The lower half of a pool-floor cleaner holds 2 litres of dirt, in sun and chlorinated water; 50,000 a year. Coordinates run from the pool floor and the axis of a sealed drum, 65 mm in radius with a flat at y 58.5, which hangs through it to z 13. It meets the upper half at z 78, on a 321×330 mm oval about x 4.5; a filter at z 69; 9 mm wheel stems at (4.5, ±144, 38), fixed, and (142.5, 0, 38.5) and (−133.5, 0, 38.5), swivelling ±20° in 4° clicks, each on a fork whose spring finger, 4 mm wide, reaches 24.9 mm from the stem's axis at z 58; silicone leaves over 18×66 mm inlets at (±82, ∓52, 30), each clamped by a strip on two 2.9 mm thread-forming screws at x ±98, 40 mm apart; brush pegs, 5 mm, 40 mm apart at −45° to x about (±88, ±3); umbrella valves at (4.5, ±93), each below a 40 mm sand screen welded into the floor; 36 mm drain flaps on 2.4 mm pins at x 159.9 and −150.9, z 74; and two flank latches that lift 150 N.

So many seats in one piece, at this volume, mean a moulding. ASA stands the sun. The main walls are 3 mm, and the floor's underside lies level with the drum at 13 mm.

The inlets are chimneys. Their lips reach down to 9 mm over the pool floor, and their tops stand 14 mm above the tray's floor, so settled sand does not slide back out.

Each wheel gets a tower open to the outside, with a socket for its stem. Notches 0.65 mm deep on the wall of the nose and tail towers give the clicks, between two stops.

A ledge at 69 mm carries the filter, and the latches hook under it. There it is the 3 mm roof of a wheel tower. With 150 N on four hooks, each 12 mm from the tower's side wall, a 20 mm wide strip of that roof sees 37.5 x 12 / 30 = 15 MPa.

Drain-flap pins snap under spring arms moulded on the ledge. Windows below the arms let the mould's steel form their noses without slides.

The part in CadQuery (millimetres):

```python
"""Tray."""

import math
import cadquery as cq

TRAY_Z = 13
LEDGE_Z = 69
SEAM_Z = 78
SEAM_GAP = 0.3
TRAY_WALL = 3
DRAFT, SHUT_OFF = 0.6, 3  # on walls, and where steel shuts on steel
RIM_X, HALF_LENGTH, HALF_WIDTH = 4.5, 160.4, 164.8
RIM_QUARTER = [(HALF_LENGTH, 17), (157, 34), (155.5, 40), (149.5, 58), (130.5, 92), (104, 124.5), (74.5, 152.5), (55.5, 164), (30, HALF_WIDTH)]
RIM = [(RIM_X + x, y) for x, y in [*RIM_QUARTER, (0, HALF_WIDTH), *[(-x, y) for x, y in RIM_QUARTER[::-1]]]]
SMALL_PILOT = 2.3
SMALL_BOSS = 6


def pairs(*places):
    return [(x, side * y) for x, y in places for side in (1, -1)]


def round_about(radius, count, start=0.0):
    return [(radius * math.cos(a), radius * math.sin(a)) for a in (math.radians(start + 360 * k / count) for k in range(count))]


HINGE_D = 2.4
WELL_R, WELL_FLAT = 66.8, 60.3
TOWERS, TOWER_R = [(RIM_X + 138, 0, 0), (RIM_X, 144, 90), (RIM_X - 138, 0, 180), (RIM_X, -144, 270)], 25  # x, y, the way it opens
SUMPS, SUMP_D, SUMP_Z = pairs((RIM_X + 46, 109), (RIM_X - 46, 109)), 28, 34
MOUTH_X, MOUTH_Y, MOUTH, MOUTH_Z = 82, -52, (18, 66), (9, 30)  # the second lies opposite
STRIP_X = MOUTH_X + 16
STRIP_PITCH = 40
BRUSH_X = 88
BRUSH_Y = 3
BRUSH_TURN = -45
BRUSH_PEGS = 40
PEG_D = 5
PEG_LONG = 9
DRAINS, DRAIN_D, DRAIN_WINDOW, DRAIN_SPOKE = pairs((RIM_X, 93)), 36, (6, 15.5), 3
SCREEN_D = 40
SCREEN_HUB = 6
SCREEN_SUNK = 0.8
FORK_TOP_Z = 38
STEM_D = 9
STEM_TIP = 6
SWIVEL = 20
CLICK = 4
ROCK = 0.5
CLICK_R, CLICK_DEPTH, FINGER_R, FINGER, FINGER_Z = 24.8, 0.65, 23.5, (2, 4), 58  # the fork's spring finger, thick and wide, and its notches
LATCH_W = 54
LATCH_T = 1.4
VENT_W = 36
VENT_X = HALF_LENGTH - 5
VENT_Z = 74
VENT_BACK = 2.6
HOOK_Y, HOOK_W, HOOK_T, HOOK_CATCH, HOOK_PLAY = VENT_W / 2 + 1.7, 1.8, 1.4, 0.6, 0.15  # the spring hooks over the drain flaps' pins


def group(shapes):
    return cq.Workplane().newObject(shapes)


def place(x, y, turn=0):
    return cq.Location((x, y, 0), (0, 0, 1), turn)


def curve(points):
    """The quadratic B-spline of these control points: it touches each inner leg of their polygon at its middle."""
    spans = len(points) - 2
    legs = [b - a for a, b in zip(points, points[1:])]
    middles = [(a + b) * 0.5 for a, b in zip(points[1:-2], points[2:-1])]
    tangents = [legs[0] * (2 * spans), *[leg * spans for leg in legs[1:-1]], legs[-1] * (2 * spans)]
    return cq.Edge.makeSpline([points[0], *middles, points[-1]], tangents=tangents, parameters=[k / spans for k in range(spans + 1)], scale=False)


def outline(points):
    """A closed line, symmetric about the XZ plane, from the control points of its left half."""
    half = [cq.Vector(points[0].x, 0, points[0].z), *points, cq.Vector(points[-1].x, 0, points[-1].z)]
    return cq.Wire.assembleEdges([curve(half), curve([cq.Vector(p.x, -p.y, p.z) for p in half[::-1]])])


def lofted(lines):
    """The solid lofted straight from line to line, with flat ends."""
    return cq.Solid.makeLoft([outline(line) for line in lines], True)


def level(plan, z, inset=0.0):
    """A plan's control points at height z, set in by inset."""
    plan = [cq.Vector(x, y, 0) for x, y in plan]
    path = [cq.Vector(plan[0].x, -plan[0].y, 0), *plan, cq.Vector(plan[-1].x, -plan[-1].y, 0)]
    inward = [cq.Vector(0, 0, 1).cross((p - a).normalized() + (b - p).normalized()).normalized() for a, p, b in zip(path, plan, path[2:])]
    return [p + n * inset + cq.Vector(0, 0, z) for p, n in zip(plan, inward)]


def pins(places, d, tip, root, draft=DRAFT):
    """Upright bosses or holes, d across at the level of their tip and growing by the draft toward their root."""
    long = abs(root - tip)
    wide = d / 2 + long * math.tan(math.radians(draft))
    way = cq.Vector(0, 0, math.copysign(1, root - tip))
    spots = [cq.Vector(x, y, tip) for x, y, *_ in places]
    return [cq.Solid.makeCone(d / 2, wide, long, p, way) if draft else cq.Solid.makeCylinder(d / 2, long, p, way) for p in spots]


def rectangle(a, b, wide, z):
    """A level rectangle from x = a to x = b, centred on the X axis."""
    return cq.Wire.makePolygon([cq.Vector(x, y, z) for x, y in ((a, -wide / 2), (b, -wide / 2), (b, wide / 2), (a, wide / 2))], close=True)


def rib(length, thick, tip, root, at=cq.Location(), draft=DRAFT):
    """An upright rib or block along X, of that size at its tip and growing by the draft toward its root."""
    grow = 2 * abs(root - tip) * math.tan(math.radians(draft))
    return cq.Solid.makeLoft([rectangle(-(length + g) / 2, (length + g) / 2, thick + g, z) for z, g in ((tip, 0), (root, grow))], True).moved(at)


def slots(places, length, width, tip, root, turn=0):
    """Upright round-ended blocks, of that size at their tip and growing by one degree toward their root."""
    grow = 2 * (tip - root) * math.tan(math.radians(1)) if root < tip else 0
    plan = cq.Workplane(origin=(0, 0, min(tip, root))).pushPoints(places).slot2D(length + grow, width + grow, turn)
    return plan.extrude(abs(root - tip), taper=1 if root < tip else -1).solids().vals()


def d_shape(r, flat, tip, root, draft=1.0):
    """A round body with a flat toward +Y, which keys the unit, the filter and the tray to each other."""
    grow = abs(root - tip) * math.tan(math.radians(draft))
    side = cq.Workplane("YZ").polyline([(flat, tip), (flat + grow, root), (2 * r, root), (2 * r, tip)]).close().extrude(2 * r, both=True)
    return group(pins([(0, 0)], 2 * r, tip, root, draft)).cut(side)


def both_ends(shape, x=0.0):
    """The shape and its twin, turned half round the upright through x."""
    return [shape, shape.rotate(cq.Vector(x, 0, 0), cq.Vector(x, 0, 1), 180)]


def opposite(x, y):
    return [(x, y), (-x, -y)]


def tray_body(depth=0.0):
    """The tray's outside (depth 0) or the room for debris (depth 1)."""
    w = TRAY_WALL * depth
    floor, ledge = TRAY_Z + w, LEDGE_Z - TRAY_WALL + w
    bowl = lofted([level(RIM, floor, 22 + 0.2 * w), level(RIM, floor + 2 - 0.2 * w, 17.5 + 0.6 * w), level(RIM, floor + 7.5 - 0.8 * w, 15 + w), level(RIM, ledge, 9.5 + w)])
    band = lofted([level(RIM, ledge, 0.8 + w), level(RIM, SEAM_Z - SEAM_GAP + 2 * depth, 0.4 + w)])
    # a wheel tower about its own axis, open toward +X
    tower = slots([(20, 0)], 40 + 2 * (TOWER_R + w), 2 * (TOWER_R + w), ledge, ledge - 60)[0]
    sumps = pins(SUMPS, SUMP_D - 2 * (TRAY_WALL - w), SUMP_Z - TRAY_WALL + w, 10, 1)
    well = d_shape(WELL_R + w, WELL_FLAT + w, LEDGE_Z, 10)
    towers = [tower.moved(place(*t)) for t in TOWERS]
    return group([bowl]).cut(group(towers)).cut(group(sumps)).union(group([band])).cut(well)


MOUTHS = opposite(MOUTH_X, MOUTH_Y)
STRIP_SCREWS = [p for s in (1, -1) for p in opposite(STRIP_X, MOUTH_Y + s * STRIP_PITCH / 2)]
PEG_HOLES = [p for dx, dy in round_about(BRUSH_PEGS / 2, 2, BRUSH_TURN) for p in opposite(BRUSH_X + dx, BRUSH_Y + dy)]
END_TOWERS, SIDE_TOWERS = TOWERS[::2], TOWERS[1::2]


def rim_notches():
    """The gaps in the tray's rim for the latches and the drain flaps, and the open seats of the flaps' pins."""
    r = HINGE_D / 2 + HOOK_PLAY
    seat = (
        cq.Workplane("XZ", origin=(RIM_X + VENT_X, 0, VENT_Z))
        .moveTo(-r, 0)
        .threePointArc((0, -r), (r, 0))
        .lineTo(r + 0.1, 6)
        .lineTo(-r - 0.1, 6)
        .close()
        .extrude(VENT_W / 2 + 3, both=True)
    )
    cuts = [rib(20, VENT_W + 0.6, LEDGE_Z, 80, place(RIM_X + VENT_X, 0), SHUT_OFF), rib(LATCH_W + 1, 12, LEDGE_Z, 80, place(RIM_X, HALF_WIDTH), SHUT_OFF), seat.val()]
    return [c for cut in cuts for c in both_ends(cut, RIM_X)]


def hook_places():
    """On the axis of a drain flap, at each of its pins, with X pointing outward."""
    return [place(RIM_X, 0, turn) * place(*p) for turn in (0, 180) for p in pairs((VENT_X, HOOK_Y))]


def pin_hooks():
    """Arms that stand free on the ledge. A flap's pin slides down the ramp, bends the arm inward, and is caught under its nose"""
    back, nose = -HINGE_D / 2 - HOOK_PLAY - HOOK_T, HOOK_CATCH - HINGE_D / 2
    levels = [(LEDGE_Z - 1, back - 0.4, nose + 0.05, HOOK_W + 0.2), (VENT_Z + 1.8, back, nose - 0.05, HOOK_W + 0.04), (SEAM_Z - 0.6, back + 0.1, back + 1.1, HOOK_W)]
    arm = cq.Solid.makeLoft([rectangle(a, b, wide, z) for z, a, b, wide in levels], True)
    return [arm.moved(at) for at in hook_places()]


def hook_windows():
    """The steel that forms a hook's nose comes up through the ledge."""
    wide, face = HOOK_CATCH + 2 * HOOK_PLAY, -HINGE_D / 2 - HOOK_PLAY
    return [rib(wide, HOOK_W + 0.4, VENT_Z + HINGE_D / 2, LEDGE_Z - TRAY_WALL - 1, at * place(face + wide / 2, 0), SHUT_OFF) for at in hook_places()]


def turned(x, y, z, angle):
    """The point, turned about the Z axis."""
    a = math.radians(angle)
    return cq.Vector(x * math.cos(a) - y * math.sin(a), x * math.sin(a) + y * math.cos(a), z)


def click_rack(swing):
    """Notches for a fork's finger between two stops, on the wall of a tower: about the stem, toward -X"""
    ceiling, halves = LEDGE_Z - TRAY_WALL, 2 * round(swing / CLICK) + 1

    def section(z):
        grow, side = (ceiling - z) * math.tan(math.radians(1)), FINGER[1] / 2 + (FINGER_Z - z) * math.tan(math.radians(DRAFT)) + 0.03
        teeth = [turned(CLICK_DEPTH * (k % 2) - CLICK_R - grow, 0, z, k * CLICK / 2) for k in range(-halves, halves + 1)]
        stop = [(CLICK_R - CLICK_DEPTH + grow, side), (FINGER_R - FINGER[0] + grow, side), (FINGER_R - FINGER[0] + grow, FINGER[1] + 2 - side), (TOWER_R + 2, FINGER[1] + 2 - side)]
        first, last = [[turned(-r, -s * w, z, s * swing) for r, w in stop] for s in (-1, 1)]
        return cq.Wire.makePolygon([*first[::-1], *teeth, *last, cq.Vector(-TOWER_R - 2.5, 0, z)], close=True)

    return cq.Solid.makeLoft([section(FINGER_Z - 7), section(ceiling + 1)], True)


def peg_holes():
    return pins(PEG_HOLES, PEG_D + 0.2, TRAY_Z + PEG_LONG, TRAY_Z, 0.5) + pins(PEG_HOLES, PEG_D + 0.2, TRAY_Z + 0.8, TRAY_Z, 35)


def drain_windows():
    windows = (
        cq.Workplane(origin=(0, 0, TRAY_Z))
        .circle(DRAIN_WINDOW[1])
        .circle(DRAIN_WINDOW[0])
        .extrude(TRAY_WALL)
        .cut(cq.Workplane().box(DRAIN_D, DRAIN_SPOKE, 60))
        .cut(cq.Workplane().box(DRAIN_SPOKE, DRAIN_D, 60))
        .edges("|Z")
        .fillet(1)
    )
    return [w.moved(place(*p)) for p in DRAINS for w in windows.solids().vals()]


def make_tray():
    ceiling, floor = LEDGE_Z - TRAY_WALL, TRAY_Z + TRAY_WALL
    throat = slots(MOUTHS, MOUTH[1], MOUTH[0], MOUTH_Z[1], MOUTH_Z[0], 90)
    funnel = slots(MOUTHS, MOUTH[1] + 4, MOUTH[0] + 4, MOUTH_Z[1], floor - 1, 90)
    lip = slots(MOUTHS, MOUTH[1] + 4.6, MOUTH[0] + 4.6, MOUTH_Z[0], TRAY_Z + 1, 90)
    racks = [click_rack(SWIVEL).moved(place(*t)) for t in END_TOWERS] + [r.moved(place(x, y)) for x, y, _ in SIDE_TOWERS for r in both_ends(click_rack(0))]
    sockets, bores = [], []
    for towers, rise in ((SIDE_TOWERS, 0), (END_TOWERS, ROCK)):
        seat = FORK_TOP_Z + rise + 0.1
        sockets += pins(towers, STEM_D + 4.4, seat, ceiling + 1) + pins(towers, STEM_D + 1, LEDGE_Z + rise, LEDGE_Z - 1, 3)
        bores += pins(towers, STEM_D + 0.1, ceiling - 2, seat, 0.5) + pins(towers, STEM_D + 0.4, seat + 0.6, seat, 45)
        bores += pins(towers, STEM_TIP + 0.3, ceiling, ceiling - 2, 35) + pins(towers, STEM_TIP + 0.3, LEDGE_Z + 1, ceiling, 0)
    cheeks = [rib(2.5, 3.4, SEAM_Z - 0.6, LEDGE_Z - 1, place(RIM_X + VENT_X + 0.7, s * (VENT_W / 2 + 2.4))) for s in (1, -1)]
    set_back = [rib(10, VENT_W + 0.4, 80, 60, place(RIM_X + VENT_X + VENT_BACK + 5.05, 0)), rib(LATCH_W + 0.6, 10, 80, 60, place(RIM_X, HALF_WIDTH - LATCH_T + 5))]
    notches = [*rim_notches(), *[c for cut in set_back for c in both_ends(cut, RIM_X)]]
    strip_ribs = [rib(1.6, STRIP_PITCH, MOUTH_Z[1], floor - 1, place(*p)) for p in opposite(STRIP_X, MOUTH_Y)]

    tray = tray_body().cut(tray_body(1))
    tray = tray.union(group([*funnel, *lip, *pins(STRIP_SCREWS, SMALL_BOSS, MOUTH_Z[1], floor - 1), *strip_ribs]))
    tray = tray.union(group([*sockets, *racks, *pins(PEG_HOLES, PEG_D + 4, TRAY_Z + PEG_LONG, floor - 1), *[c for cheek in cheeks for c in both_ends(cheek, RIM_X)]]))
    tray = tray.cut(group([*throat, *pins(STRIP_SCREWS, SMALL_PILOT, floor, MOUTH_Z[1]), *bores, *peg_holes(), *pins(DRAINS, 3, TRAY_Z, floor, 0)]))
    # the seats of the drains' screens
    seats = cq.Workplane(origin=(0, 0, floor)).pushPoints(DRAINS).circle(SCREEN_D / 2 + 0.15).circle(SCREEN_HUB / 2).extrude(-SCREEN_SUNK)
    tray = tray.cut(seats).cut(group(drain_windows()))
    return tray.cut(group(notches)).union(group(pin_hooks())).cut(group(hook_windows()))


result = make_tray()
```
